One spring closes both levers of a burette jaw. The levers turn on a common axis and open 37° each, in opposite directions.

- Torque with both shut: at least 350 N mm. With both open: no more than 1,050 N mm.
- Opening must wind the coil tighter.
- Room: round an arbor of up to 15.7 mm, inside a 23.4 mm bore, with 16.2 mm between the floors.
- Each lever has a groove 2.4 mm wide and about 13 mm long, tangent to a 9.75 mm radius. With the jaw shut, the tangent points stand 72° either side of the x axis. The groove centres are 13.1 mm apart along the pivot.
- The spring may be wound during fitting.
- Service at 5 to 60 °C, sheltered from direct splashes but not sealed.
- Quantity: 40,000 a year.

Torque may only triple over 74° of combined travel, so the spring needs many turns and a good preload. I use 2 mm music wire. Fitted with the jaw shut, the coil has a 19.5 mm mean diameter and 6.4 turns, which gives 7.06 N mm per degree.

Winding it 55° at fitting gives 388 N mm shut. Fully open it gives 7.06 × 129 = 911 N mm. The bending stress is then 32 × 911/(π × 2³) = 1,160 MPa, below 0.7 of the wire's 1,980 MPa strength.

The coil shrinks as it winds: 19.5 × 6.4/6.6 − 2 leaves a 16.9 mm bore, clear of the arbor. Relaxed, it is about 22 mm outside and still enters the housing. Its wound length of about 15.5 mm fits between the floors.

Two straight 12 mm legs leave on the tangent and lie in the grooves. Zinc protects the steel from damp. It must already be on the wire when the coil is wound, so I order zinc-coated music wire of the same 1,980 MPa strength. Electroplating the finished spring could embrittle such hard steel with hydrogen, so that it snaps under its preload, and would hardly reach between the nearly touching turns.

The part in CadQuery (millimetres):

```python
"""Torsion spring, drawn wound as fitted with the jaw shut, not relaxed.

z runs along the pivot, from the centre of the first leg. That leg's tangent point
lies on the x axis; turn the part -72 degrees about z to bring both legs to their grooves.
"""

import cadquery as cq

WIRE = 2
COIL_R = 9.75
COIL_PITCH = 2.04
FULL_TURNS = 6
LEG_L = 12
LEG_ANGLE = 72
COIL_ANGLE = FULL_TURNS * 360 + 2 * LEG_ANGLE
COIL_H = COIL_PITCH * COIL_ANGLE / 360

helix = cq.Wire.makeHelix(COIL_PITCH, COIL_H, COIL_R)
coil = (
    cq.Workplane("XZ")
    .center(COIL_R, 0)
    .circle(WIRE / 2)
    .sweep(cq.Workplane(obj=helix), isFrenet=True)
)

spring = coil
for end in coil.faces("%PLANE").vals():
    leg = cq.Solid.extrudeLinear(end, end.normalAt() * LEG_L)
    spring = spring.union(cq.Workplane(obj=leg))

result = spring
```
